Under a robot's 12 mm wooden deck this piece holds the left front wheel's kingpin and limits its steering. Take the point where the M5 kingpin meets the deck's underside as datum, x outboard and y rearward: a second M5 bolt passes the deck at x 17.5, y 43.5, the knuckle's upper bearing has its inner ring 16 mm down, and the knuckle's 20 mm barrel begins 17 mm down. Two lugs on the knuckle, 17 to 27 mm down and reaching 19 mm from the pin, show each other faces at 152 and 288 degrees from x when the wheel points ahead, and they must be stopped after 48 degrees one way and 38 the other, against a hand's 4.3 N m; one is made a year, for indoor use.

The kingpin clamps everything from its head up through the deck, so the bracket works mainly in compression, and solid PLA suits that as long as the nut is only lightly tightened. It prints on its flange, and the clamped pin holds its layers together.

A boss of 20 mm diameter fills the height to the bearing. Its last millimetre narrows to 9 mm, so that it presses on the bearing's inner ring alone: the ring is 7.6 mm across, and the shield round it lies 0.3 mm lower. Nose and ring meet on only 23 mm², so the kingpin's nut is tightened to just 0.4 N m, which gives about 400 N or 18 MPa, and threadlocker keeps it there. An M5's usual 5 N m would crush the nose onto the shield. The 4 mm flange reaches to the second bolt, 47 mm away, which keeps the bracket from turning: 4.3 N m is 92 N there.

The stop is one post between the lugs, from 200 to 250 degrees. These are the lugs' faces after their permitted travel. It spans radii of 11.5 to 19 mm, clear of the barrel, and hangs 24 mm down, so 7 mm of height meets the lugs.

The hand's push is about 280 N there. It bends the post's free end with 280 x 5.5 = 1540 N mm. The struck face stands 25 degrees off the post's middle, so 1400 N mm of this bends the post along the ring (1500 mm⁴) and 650 N mm bends it outward (450 mm⁴). At the face's inner corner that makes 1400 x 4.9 / 1500 + 650 x 4.7 / 450 = 11 MPa across the layers, less than half of the 25 or so that printed PLA commonly bears that way.

CAD program (build123d, mm):

```python
"""Left kingpin bracket. On the kingpin's axis; z = 0 lies against the deck."""

from math import acos, atan2, cos, degrees, hypot, radians, sin
from build123d import *

DECK_Z = 70  # floor to the lower deck's underside
CLEAR = {2: 2.4, 3: 3.4, 4: 4.5, 5: 5.5}  # clearance holes by thread
FLANGE_T = 1  # a bearing's flange, thick and proud
KINGPIN_X = 51
KINGPIN_Y = -83
BRACKET_BOLT = (68.5, -39.5)
BRACKET_T, BRACKET_BOSS_D, BRACKET_END_R = 4, 20, 8
BRACKET_NOSE = (9, 1)  # bears on the inner ring alone
KNUCKLE_TOP = 53
STOP_FACES, STOP_INNER, STOP_R, STOP_LOW = (200, 250), 11.5, 19, 46  # the post that hangs from the left bracket
DOWN = (Align.CENTER, Align.CENTER, Align.MAX)


def polar(r, angle, about=(0, 0)):
    return about[0] + r * cos(radians(angle)), about[1] + r * sin(radians(angle))


def heading(a, b):
    return degrees(atan2(b[1] - a[1], b[0] - a[0]))


def span(a, b):
    return hypot(b[0] - a[0], b[1] - a[1])


def lever(a, ra, b, rb):
    """Two circles and the web between their tangents."""
    lean = degrees(acos((ra - rb) / span(a, b)))
    left, right = heading(a, b) + lean, heading(a, b) - lean
    with BuildSketch() as sketch:
        with BuildLine():
            ThreePointArc(polar(ra, left, a), polar(-ra, heading(a, b), a), polar(ra, right, a))
            Line(polar(ra, right, a), polar(rb, right, b))
            ThreePointArc(polar(rb, right, b), polar(rb, heading(a, b), b), polar(rb, left, b))
            Line(polar(rb, left, b), polar(ra, left, a))
        make_face()
    return sketch.sketch


def sector(inner, outer, start, end):
    """Part of a ring, between two angles."""
    with BuildSketch() as sketch:
        with BuildLine():
            for r, angle in ((inner, start), (outer, end)):
                CenterArc((0, 0), r, start, end - start)
                Line(polar(inner, angle), polar(outer, angle))
        make_face()
    return sketch.sketch


bolt = (BRACKET_BOLT[0] - KINGPIN_X, BRACKET_BOLT[1] - KINGPIN_Y)
drop = DECK_Z - KNUCKLE_TOP - FLANGE_T
with BuildPart() as bracket:
    extrude(lever((0, 0), BRACKET_BOSS_D / 2 + 4, bolt, BRACKET_END_R), BRACKET_T, dir=(0, 0, -1))
    Cylinder(BRACKET_BOSS_D / 2, drop - BRACKET_NOSE[1], align=DOWN)
    fillet(bracket.edges().filter_by(GeomType.CIRCLE).filter_by(lambda e: abs(e.radius - BRACKET_BOSS_D / 2) < 0.01).sort_by(Axis.Z)[-1], 1)
    Cylinder(BRACKET_NOSE[0] / 2, drop, align=DOWN)
    extrude(sector(BRACKET_BOSS_D / 2 - 1, STOP_R, *STOP_FACES), drop - BRACKET_NOSE[1], dir=(0, 0, -1))
    extrude(sector(STOP_INNER, STOP_R, *STOP_FACES), DECK_Z - STOP_LOW, dir=(0, 0, -1))  # the steering's stop, between the knuckle's lugs
    with Locations((0, 0), bolt):
        Hole(CLEAR[5] / 2 - 0.1, drop)

result = bracket.part
```
